Patients in a walking robot lean on their forearms and hold an upright grip. This piece carries both, from a socket beside the hip. Datum: centre of the socket's mouth; x forward, y up.

- Socket: a vertical bore of 30.2 mm, 70 deep and open below. Two M6 screws cross it sideways at y = −20 and −50, with their heads bearing on your piece.
- Forearm trough: two saddles for a round bar of 30 mm, at x = 125 and 205, with the bar's axis at y = 147. Each is held by an M5 screw crossing sideways.
- Hand: a foam grip of 29 mm bore, ending near x = 445, y = 315, leaning slightly forward.

Loads are 250 N down on the trough and 500 N down at the top of the grip. It is handled all day and wiped with disinfectant. 200 a year.

Socket, saddles and foam all suit a 30 mm round, so one bent tube can serve as upright, forearm bar and handle, with no joint to loosen.

The worst case is both loads at once, 500 N at 446 mm and 250 N at up to 205 mm from the socket's axis: 274 N m, all of which reaches the upright. A 4 mm wall has a section modulus of 1,884 mm³, giving 146 MPa, two fifths of S355's yield. A 2 mm wall would see 237 MPa and give the M6 heads less to bear on.

The tube is bent on a mandrel at two corners, both at 60 mm centre-line radius, twice its diameter. The second bend is 84 degrees, so the grip leans 6 degrees forward.

All four cross holes run sideways, through the neutral axis of the downward load, where they cost almost no strength. The socket's pair is 6.3 mm, close on its screws, to limit rocking; the saddles' are 5.5 mm. Chrome plating stands handling and wiping.

The part in FreeCAD (millimetres):

```python
"""Arm rest tube. X runs forward and Y up from the corner where the axes of upright and forearm bar meet, 147 above the socket's mouth."""

import math
import FreeCAD as App
import Part
from FreeCAD import Vector

CLEAR = {3: 3.4, 4: 4.5, 5: 5.5, 6: 6.6, 8: 9, 10: 11, 16: 16.5}
HIP_Z = 938
BLOCK_H = 70
REST_FIXINGS = (-15, 15)
REST_D, REST_WALL, REST_R, REST_Z, REST_REACH, GRIP_LEAN, GRIP_RISE = 30, 4, 60, 1120, 428, 6, 168
REST_SCREWS = (125, 205)


def polar(radius, angle):
    return radius * math.cos(math.radians(angle)), radius * math.sin(math.radians(angle))


def centre_line(corners):
    """Straights and arcs through corners (x, y) or (x, y, radius)."""
    ps = [Vector(c[0], c[1], 0) for c in corners]
    ways = [(b - a).normalize() for a, b in zip(ps, ps[1:])]
    here, edges = ps[0], []
    for p, c, u, v in zip(ps[1:], corners[1:], ways, ways[1:]):
        radius, turn = c[2], u.getAngle(v)
        reach = radius * math.tan(turn / 2)
        start, end = p - u * reach, p + v * reach
        middle = p + (v - u).normalize() * (radius / math.cos(turn / 2) - radius)
        edges.append(Part.LineSegment(here, start).toShape())
        edges.append(Part.Arc(start, middle, end).toShape())
        here = end
    edges.append(Part.LineSegment(here, ps[-1]).toShape())
    return edges


def drilled(d, x, y):
    """A hole along Z, right through the tube."""
    return Part.makeCylinder(d / 2, REST_D + 2, Vector(x, y, -REST_D / 2 - 1))


GRIP_TOP = (REST_REACH + polar(GRIP_RISE, 90 - GRIP_LEAN)[0], polar(GRIP_RISE, 90 - GRIP_LEAN)[1])
REST_FOOT = HIP_Z - BLOCK_H / 2 - REST_Z


def swept_tube(corners, outside, bore):
    path = Part.Wire(centre_line(corners))
    start = Vector(corners[0][0], corners[0][1], 0)
    way = Vector(corners[1][0], corners[1][1], 0) - start
    outer, inner = [
        path.makePipeShell([Part.Wire(Part.makeCircle(d / 2, start, way))], True, False)
        for d in (outside, bore)
    ]
    return outer.cut(inner)


tube = swept_tube([(0, REST_FOOT), (0, 0, REST_R), (REST_REACH, 0, REST_R), GRIP_TOP], REST_D, REST_D - 2 * REST_WALL)
holes = [drilled(6.3, 0, HIP_Z - REST_Z + y) for y in REST_FIXINGS]  # close on its M6 screws
holes += [drilled(CLEAR[5], x, 0) for x in REST_SCREWS]  # all holes cross at the neutral axis

result = tube.cut(holes)
Part.show(result)
```
